- A moving clamp that lifts a copper wire against a fixed contact tail when its screw is turned.
- Heights are from the tail's underside, lengths from the screw axis, mm.
- Tail: 8 wide, 0.8 thick, with a 1 mm pad on top. Both pass through the clamp.
- Screw: M5 × 0.8. It turns in place with its tip at height 1.8, and pulls with 2,500 N at 2.5 Nm.
- Wires: 2.5 to 25 mm², entering along the tail. They must not pull out.
- Pocket in the plastic case: 8.4 long, 13.6 wide, from height −9.8 to 13.8. The clamp must not turn in it.
- The maker's presses fold strip up to 2.5 thick.
- Volume: 600,000 a year. Indoor air, up to 60 °C.

The clamp has to be a closed loop with a good thread on top, made from thin strip. DC01 steel, 2 mm thick and 8 mm wide, is folded in a progressive die so that its ends lap over the roof. Tapped through both layers, the M5 thread is 4 mm long, twice what one layer gives.

Inside, the loop is 9 mm wide and 9.8 mm high. Lowered to the pocket floor, it leaves 7.8 mm under the tail for a 25 mm² wire. The outside width of 13 mm fits the pocket, whose walls stop it turning.

The floor is the hard-worked part. The walls are no thicker than the floor and cannot hold its ends rigid, so it is reckoned with free ends. With a thin wire in the middle, the bending stress is then (2,500 × 9/4)/5.3 = 1,060 MPa, far more than soft DC01 bears. The cage is therefore case hardened, then zinc plated and baked; its strength is still to be tested. Five grooves, 0.15 mm deep, run across the wire and bite into it.

The part in CadQuery (millimetres):

```python
"""Cage. Folded with a lap on top and case hardened; the thread runs through both layers, 0.8 d in all.

The origin is on the screw axis, on top of the cage's floor: 7.8 below the tail's underside when the cage is down.
x runs along the wire, z up.
"""

import cadquery as cq

window_half = 4.5
serrations = (-2.8, -1.4, 0, 1.4, 2.8)
serration = (0.6, 6, 0.15)
thread_d = 5
cage_t = 2
cage_r = 1
cage_length = 8
cage_height = 9.8

cage_y, cage_roof, cage_lap = window_half + cage_t, cage_height + cage_t, cage_height + cage_t + 0.05
cage_line = [
    (cage_r - window_half, cage_height),
    (window_half, cage_height),
    (window_half, 0),
    (-window_half, 0),
    (-window_half, cage_lap),
    (window_half + cage_t / 2, cage_lap),
    (window_half + cage_t / 2, cage_lap + cage_t),
    (-cage_y, cage_lap + cage_t),
    (-cage_y, -cage_t),
    (cage_y, -cage_t),
    (cage_y, cage_roof),
    (cage_r - window_half, cage_roof),
]

cage = cq.Workplane("YZ").polyline(cage_line).close().extrude(cage_length / 2, both=True)

# The bends: outside, then inside
cage = cage.edges("|X").filter(lambda e: abs(abs(e.Center().y) - cage_y) < 0.01).fillet(cage_r + cage_t)
cage = cage.edges("|X").filter(lambda e: abs(abs(e.Center().y) - window_half) < 0.01).fillet(cage_r)

thread = cq.Workplane("XY", origin=(0, 0, cage_lap + 1.5 * cage_t)).circle(thread_d / 2).extrude(-3 * cage_t)
grooves = (
    cq.Workplane("XY", origin=(0, 0, -serration[2]))
    .pushPoints([(x, 0) for x in serrations])
    .box(*serration, centered=(True, True, False))
)

result = cage.cut(thread).cut(grooves)
```
